Each of the four side cabinets of an air shower needs a floor that lies on the cabin's base plate and carries a fan, on two top-hat bearers welded to it. One design must fit all four.

Datum is the cabinet's middle, its passage face and the top of the base. Inside, the cabinet is 997.6 mm long and reaches 223.8 deep. At the middle of the back, two 1.2 mm seam flanges reach in to 200 deep. At the front, the posts' panel seats lie 18 deep and 820 apart. The posts are folded from 1.2 mm sheet: 438 to either side they turn forward from the seats to the passage face, follow it to the end walls and lap these to 22 deep.

M6 screws enter the base 300 mm to either side, at depths of 60 and 180. During assembly the cabinet must shift 3 mm either way in depth. A rubber plug 35 mm across stands on the base 112.5 deep and 375 to one side, left or right depending on the cabinet.

The return air's prefilter starts 30 mm up, and its holder reaches 17 deep; little air may slip beneath. 800 a year.

Because the floor lies flat on the base, the fan's weight goes straight down through it, and 1 mm sheet is enough. It is DC01, laser cut, folded, and powder coated after welding.

The screw holes are slots, 6.6 mm wide with 6 mm between end centres, running in depth. They give the 3 mm either way that lets the cabinet stand back while door frames and roof go in, and then be drawn up.

Two 44 mm holes clear the plug. A cabinet uses only one, but with both the same floor fits left and right. A 35 mm plug and 6 mm of travel need 41.

The front edge is folded up 45 mm, level with the panel seats. It overlaps the bottom of the prefilter by 15 mm and stands 1 mm behind its holder, so hardly any air gets under. Two 20 mm flanges lie on the cabinet's back, and a 2.8 mm slot between them takes the seam flanges.

The part in OpenSCAD (millimetres):

```openscad
// Cabinet floor. Its slots let the cabinet stand back while door frames and roof go in, and be drawn up to them.

$fn = 96;

SIDES = [-1, 1];
DEPTH = 2000;
WALL = 225;  // thickness of a side cabinet
MODULE = DEPTH / 2;  // length of a side cabinet
THIN = 1;  // the floor's sheet
SHEET = 1.2;  // the cabinet's walls and posts
LONG_RADIUS = 3;  // inside the bends that the long brake makes
RELIEF = 1.5;  // slit beside a bend that ends inside the blank
CLOSE_FIT = 0.2;
SLOT_PLAY = 3;  // either way, for the screws between weldments
CLEAR_M6 = 6.6;  // ISO 273 medium
CHANNEL_PITCH = 250;
CHANNELS = 8;
ANCHOR_Y = CHANNEL_PITCH * (CHANNELS - 1) / 2;
ANCHOR_PLUG_ROOM = 44;
POST_W = 62;
OPENING = MODULE - 2 * POST_W;
REBATE = 18;  // seat of the lining panels
REBATE_W = 28;
SEAM_FLANGE = 25;
POST_LAP = 22;
SHELF_LIP = 45;
SHELF_BACK = 20;
LIP_L = OPENING - 2 * (REBATE_W + CLOSE_FIT);
BASE_SCREW_X = 300;
BASE_SCREW_Y = [60, 180];

function arc(centre, r, from, to, steps = 24) =
    [for (i = [0:steps]) let (a = from + (to - from) * i / steps) centre + r * [cos(a), sin(a)]];

module both_sides() {
    children();
    mirror([1, 0, 0]) children();
}

// An L with its heel at the origin, bent to an inside radius of t.
module angle(foot, leg, t) {
    heel = [2 * t, 2 * t];
    polygon(concat(
        [[foot, 0], [foot, t]],
        arc(heel, t, 270, 180),
        [[t, leg], [0, leg]],
        arc(heel, 2 * t, 180, 270)
    ));
}

// A hole through what lies within reach of the origin, along z.
module pierce(diameter, reach = 5) {
    cylinder(d = diameter, h = 2 * reach, center = true);
}

// Like a hole, but drawn out along y.
module slot(diameter, reach = 5) {
    hull()
        for (side = SIDES)
            translate([0, side * SLOT_PLAY, 0]) pierce(diameter, reach);
}

// Corners along the inside of the right post, from its rebate to the end wall.
function inside_post() =
    let (
        end = MODULE / 2 - SHEET,
        post = OPENING / 2 + SHEET,
        lap = POST_LAP + CLOSE_FIT,
        r = LONG_RADIUS
    )
    concat(
        [[post, REBATE + SHEET]],
        arc([post + r, SHEET + r], r, 180, 270),
        arc([end - SHEET - r, SHEET + r], r, 270, 360),
        [[end - SHEET, lap], [end, lap]]
    );

// A plate that fills the cabinet's plan, with a lip flush with the panel seats and two flanges on the cabinet's back.
module shelf() {
    end = MODULE / 2 - SHEET;
    back = WALL - SHEET;
    lip = LIP_L / 2;
    bend = LONG_RADIUS;

    linear_extrude(THIN)
        difference() {
            both_sides()
                difference() {
                    polygon(concat(
                        [[0, REBATE + bend], [lip, REBATE + bend], [lip, REBATE + SHEET]],
                        inside_post(),
                        [[end, back - bend], [0, back - bend]]
                    ));
                    translate([lip, REBATE - bend - THIN])
                        square([RELIEF, 2 * (bend + THIN)]);
                }
            translate([0, WALL])  // slot for the seam flanges
                square([2 * (SHEET + CLOSE_FIT), 2 * (SEAM_FLANGE + CLOSE_FIT)], center = true);
        }

    translate([-lip, REBATE, 0])
        rotate([90, 0, 90])
            linear_extrude(LIP_L)
                angle(2 * bend, SHELF_LIP, THIN);

    both_sides()
        translate([SHEET + bend, back, 0])
            rotate([90, 0, 90])
                linear_extrude(end - SHEET - 2 * bend)
                    mirror([1, 0]) angle(2 * bend, SHELF_BACK, THIN);
}

difference() {
    shelf();
    for (side = SIDES) {
        for (y = BASE_SCREW_Y)
            translate([side * BASE_SCREW_X, y, 0]) slot(CLEAR_M6);
        translate([side * (ANCHOR_Y - MODULE / 2), WALL / 2, 0]) pierce(ANCHOR_PLUG_ROOM);
    }
}
```
